Four of these hold a landing skid off the frame plate of a 250 g drone. At one end an M2 x 6 screw comes through the 2.5 mm plate, at the other an M2 x 8 screw through the skid, which is 3.5 mm thick with 2 mm screw heads outside. Propeller screws beside it reach 18.5 mm from the plate, and must stay at least 2 mm short of the ground when the craft stands. A bad landing may put 25 N on one post, even sideways at its top. With four on each craft, the yearly need is 2,000.

The height follows from the ground clearance: 15.5 + 3.5 + 2 = 21 mm, which leaves 2.5 mm under the propeller screws.

A sideways landing tries to lever the foot off the plate. The ends are 6.8 mm across and bear on 6.4 mm inside their chamfers, so the screw sees about 25 x 15.5 / 3.2 = 121 N, and a stainless M2 holds over 400 N. Between its 3 mm collars the post narrows to 5.6 mm, which saves about a quarter of a gram each.

Aluminium 7075-T6 takes a strong M2 thread directly. Each end is tapped 6 mm deep; the screws reach 3.5 and 4.5 mm in. The post is turned, tapped and parted from bar, then faced and tapped at its foot and anodised.

The part in CadQuery (millimetres):

```python
"""Skid post."""

import cadquery as cq

THREAD = 2
TAP_DRILL = 1.6
TAP_DEPTH = 6
EDGE = 0.2
POST_H, POST_D, POST_WAIST_D, POST_COLLAR_H, POST_FLARE_H = 15.5, 6.8, 5.6, 3, 1.5

POST_PROFILE = [(POST_D / 2 - EDGE, 0), (POST_D / 2, EDGE), (POST_D / 2, POST_COLLAR_H), (POST_WAIST_D / 2, POST_COLLAR_H + POST_FLARE_H)]
POST_PROFILE += [(r, POST_H - z) for r, z in POST_PROFILE[::-1]]

post = (
    cq.Workplane("XZ")
    .polyline([(0, 0), *POST_PROFILE, (0, POST_H)])
    .close()
    .revolve(360, (0, 0, 0), (0, 1, 0))
    .faces(">Z")
    .workplane()
    .hole(TAP_DRILL)
    .faces(">Z")
    .workplane()
    .hole(THREAD, TAP_DEPTH)
    .faces("<Z")
    .workplane()
    .hole(THREAD, TAP_DEPTH)
)

result = post
```
